Design the panel that closes both sides and the rear of a portable instrument's case, 136 mm wide and 150 mm deep. Heights are from the floor and depths from the front face. It overlaps a base whose rim is 36 mm up, reaches a deck whose underside is at 118 mm (falling at 25 degrees ahead of depth 22), and meets the front panel 17.5 mm back. On each side M3 screws pass at depth 130, height 43 (into the base) and depth 135, height 111 (into the deck). An M4 handle screw passes at depth 75, height 112.5, and brings half of a 60 N carrying load. In the rear, a rubber flap plugs two socket openings: 11 x 13 mm, centred 14 mm left of the middle at height 53.1, and 16 x 9 mm, 12 mm right at 51.6, left and right as seen from the front. Its stud needs a 3.5 mm hole 30 mm right at 53.1. It is used outdoors; 3,000 a year.

Three separate plates would need joints at the rear corners, where knocks land. One strip with two bends has none, so both sides and the rear are a single laser-cut blank of 1.52 mm aluminium 5052-H32. The bends have a 5 mm inside radius. Powder coating protects it outdoors.

The handle brings 30 N to each side. On a 4 mm screw in 1.52 mm sheet that is 30 / (4 x 1.52) = 5 MPa of bearing pressure, so the hole needs no reinforcement. It is 4.5 mm wide, because 0.06 to 0.1 mm of powder coat on its wall then leaves 4.3 to 4.38 mm, and the M4 screw has play to meet the thread behind it. A 4.2 mm hole would come down to 4.0 to 4.08 mm, with next to no play. The M3 holes are 3.4 mm.

The lower edge, at 32 mm, laps 4 mm over the base's rim. The upper edge follows the deck's underside, including the start of its slope near the front. The sides begin 0.1 mm behind the seam line, which leaves the two panels room for paint. The socket openings have 1 mm corners to suit the flap's plugs, and are cut in the flat with the rest.

The part in FreeCAD (millimetres):

```python
"""Body panel."""

from math import radians, tan
import FreeCAD as App
import Part
from FreeCAD import Vector

SHEET = 1.52
WIDTH, DEPTH, PANEL_BEND = 136, 150, 5
SIDE, CORNER = WIDTH / 2, PANEL_BEND + SHEET
PANEL_Z = 32
SEAM_Y = 17.5
DECK_Z, DECK_T, CREASE_Y, SLOPE = 121, 3, 22, 25
DECK_SCREWS = [(11, 108), (135, 111)]  # y, z
BUMPER_SCREWS = [(11, 43), (130, 43), (19, 8.5)]
BOARD_Z = 46
PCB = 1.6
DC_X, USB_X = -14, 12  # sockets in the rear wall
HANDLE_AXIS = (75, 112.5)


def deck_z(y):
    return DECK_Z - max(CREASE_Y - y, 0) * tan(radians(SLOPE))


PORTS = [(DC_X, BOARD_Z + PCB + 5.5, 11, 13), (USB_X, BOARD_Z + PCB + 4, 16, 9)]  # x, z, width, height: DC barrel 5.5 x 2.5 and USB-A
PORT_STUD = (30, PORTS[0][1])
PORT_STUD_D = 3.5

PANEL_Y = SEAM_Y + 0.1


def round_rear_corners(shape, radius):
    rear = shape.BoundBox.YMax - 0.01
    edges = [e for e in shape.Edges if e.BoundBox.YMin > rear and e.BoundBox.XLength < 0.01]
    return shape.makeFillet(radius, edges)


# side profile that follows the deck's underside, with the rear corners bent
profile = [
    Vector(-SIDE, y, z)
    for y, z in [
        (PANEL_Y, PANEL_Z),
        (DEPTH, PANEL_Z),
        (DEPTH, DECK_Z - DECK_T),
        (CREASE_Y, DECK_Z - DECK_T),
        (PANEL_Y, deck_z(PANEL_Y) - DECK_T),
    ]
]
panel = Part.Face(Part.makePolygon(profile + profile[:1])).extrude(Vector(WIDTH, 0, 0))
panel = round_rear_corners(panel, CORNER)

# the space inside the sheet, open at the front, top and bottom
inside = Part.makeBox(
    WIDTH - 2 * SHEET, DEPTH - SHEET, DECK_Z - PANEL_Z + 2,
    Vector(-SIDE + SHEET, 0, PANEL_Z - 1),
)
panel = panel.cut(round_rear_corners(inside, PANEL_BEND))

# screw and handle holes through both sides
for (y, z), d in [
    (DECK_SCREWS[1], 3.4),
    (BUMPER_SCREWS[1], 3.4),
    (HANDLE_AXIS, 4.5),  # for M4, with room for powder coat
]:
    panel = panel.cut(Part.makeCylinder(d / 2, WIDTH, Vector(-SIDE, y, z), Vector(1, 0, 0)))

# sockets and stud in the rear wall
for x, z, w, h in PORTS:
    port = Part.makeBox(w, SHEET, h, Vector(x - w / 2, DEPTH - SHEET, z - h / 2))
    port = port.makeFillet(1, [e for e in port.Edges if e.BoundBox.YLength > SHEET / 2])
    panel = panel.cut(port)
stud = Part.makeCylinder(PORT_STUD_D / 2, SHEET, Vector(PORT_STUD[0], DEPTH, PORT_STUD[1]), Vector(0, -1, 0))
panel = panel.cut(stud)

result = panel
Part.show(result)
```
